- Seals a boat's deck hatch against spray and green water, and keeps water in one bay below from reaching the next.
- Datum: the hatch's centre; x forward, y to port, mm.
- Lid above: flat plastic, 540 × 390 × 8, corner radius 60. The frame below has the same outline.
- Frame opening: 480 × 290, its ends swept back 8 towards the sides. A bar from x = -86 to -60 parts it in two.
- Fourteen M5 screws: x = ±67 and ±201 at y = ±174; x = ±257 at y = ±65; x = -78 at y = ±58.
- The lid comes off for each battery service and must seal again.
- Sun, salt water, -10 to 50 °C.
- Quantity: four a year.

A soft seal suits a plastic lid on widely spaced screws. Closed-cell foam takes up no water and springs back after the lid has been off. It is laser-cut from 4 mm sheet, which needs no die for four a year.

Drawn down to 2.7 mm, the foam is squeezed by a third, enough to follow an uneven frame. Its area is about 66,000 mm²; at 0.06 MPa that takes 4 kN, or some 290 N a screw. A solid rubber sheet would need far more and bow the lid between screws.

The foam alone would not stop the lid at 2.7 mm: an M5 screw turned to only 1 N m pulls about 1 kN, over three times what the foam needs, and foam crushed that far may not spring back. The screw holes are therefore 8 mm wide, where the screws alone would need 5.5, and take a stainless steel spacer 5.3 × 8 × 2.7 mm on each screw. The fourteen spacers are asked of the lid's designer, to go with its screws. These are turned to 0.5 N m: of the 500 N that each then pulls, the foam takes 290 N and the spacer 210 N, which is 8 MPa on the plastic lid.

One piece covers rim and bar, so no joint can leak where they meet. At the rim at least 16 mm of foam lie between each screw's hole and the opening, so the sealing line runs inside the screws. The two screws in the bar stand within that line, and water on the lid could follow them down into the after bay; they go in with sealant under their heads, renewed each time the lid has been off. The outline is 534 × 370 mm, a little inside the lid's edge, so the foam stays out of the sun.

The part in CadQuery (millimetres):

```python
"""Hatch gasket."""

from math import radians, tan
import cadquery as cq

HULL_WALL = 5
DRAFT = 1.5
HATCH_L = 490
HATCH_W = 300
HATCH_R = 50
LID = (540, 390)
LID_R = 60
LID_SCREWS = [(x, y) for x in (-201, -67, 67, 201) for y in (-174, 174)] + [(x, y) for x in (-257, 257) for y in (-65, 65)]
HATCH_BAR = (-73, 26)                   # place and width of the bar over the trunk bulkhead, on which the lid parts the two bays
LID_SCREWS += [(HATCH_BAR[0] - 5, y) for y in (-58, 58)]
GASKET_T = 4
LID_STOP = (5.3, 8, 2.7)                # bore, diameter and height of the spacer on each screw, which stops the lid at a third's squeeze


def hatch_outline(grown):
    """The big hatch in plan: its ends are swept back toward the sides for draft."""
    l, w = HATCH_L / 2 + grown, HATCH_W / 2 + grown
    back = w * tan(radians(2 * DRAFT))
    return (
        cq.Workplane("XY")
        .polyline([(-l, 0), (back - l, -w), (l - back, -w), (l, 0), (l - back, w), (back - l, w)])
        .close()
        .extrude(GASKET_T)
        .edges("|Z and (<Y or >Y)")
        .fillet(HATCH_R + grown)
    )


def hatch_openings():
    """One over the steering gear, and one over battery and switchgear."""
    bar = (
        cq.Workplane("XY")
        .center(HATCH_BAR[0], 0)
        .rect(HATCH_BAR[1], HATCH_W)
        .extrude(GASKET_T)
    )
    return hatch_outline(-HULL_WALL).cut(bar)


gasket = (
    cq.Workplane("XY")
    .rect(LID[0] - 6, LID[1] - 20)
    .extrude(GASKET_T)
    .edges("|Z")
    .fillet(LID_R)
    .faces(">Z")
    .workplane(origin=(0, 0, GASKET_T))
    .pushPoints(LID_SCREWS)
    .hole(LID_STOP[1])
    .cut(hatch_openings())
)

result = gasket
```
